The front of a ball robot's clear cover needs a plate for the product's name.

- Seat: a flat oval rim moulded on the cover, 52 by 24 mm outside and 49 by 21 mm inside, so about 1.5 mm wide. Inside the rim is a hollow that must not show. The rim stands 4.6 mm proud of the cover at the oval's middle, and more toward its ends.
- A rib of the cover runs up to the rim on each side, 9 mm above the oval's middle. Its top is about 1.4 mm wide and level with the rim.
- No load but fingers and the odd ball at low speed. Indoor use, wiped with a damp cloth.
- It must stay on for the product's life.
- Needed: 10,000 a year.

With support only on a narrow rim, the badge has to span a 49 by 21 mm hollow without sagging. Black PET film 0.5 mm thick is stiff enough for that, hides the hollow and stands wiping.

It is a flat piece with no holes, so a steel-rule die cuts it from sheet in one stroke and no mould is needed. It is glued to the rim.

The outline is an oval of 51 by 23 mm, with 6.5 mm radii at the ends and 43.5 mm radii above and below. It ends about 0.6 mm inside the rim's edge, and there are no sharp corners to lift. An oval of 56 by 28 mm would overhang the rim by about 2 mm all round. That would hide the rim's edge and the ends of the two ribs, and allow for a badge stuck on slightly off centre, but the overhang itself would give a fingernail a hold: there is at least 4.6 mm of free room behind it, and the glue line would be only 1.5 mm wide. Such a badge could be picked off, and would miss the need to stay on for life.

The badge is stuck on in a jig that sits on the rim and centres it to 0.3 mm: it then overhangs nowhere, laps the rim by at least 0.6 mm and hides the hollow. The price is that the rim's edge and the ends of the two ribs show, and that the glue line is only about 0.9 mm wide.

The model, in CadQuery:

```python
"""Badge."""

import cadquery as cq

BADGE = ((34.66, 0, 6.5), (0, 15.75, 43.5), (-34.66, 0, 6.5), (0, -15.75, 43.5))  # an oval of four arcs, 51 x 23, that ends inside the rim's edge
BADGE_T = 0.5

result = (
    cq.Workplane("XY")
    .polyline([c[:2] for c in BADGE])
    .close()
    .extrude(BADGE_T)
    .edges("|Z and (<X or >X)")
    .fillet(BADGE[0][2])
    .edges("|Z and (<Y or >Y)")
    .fillet(BADGE[1][2])
)
```
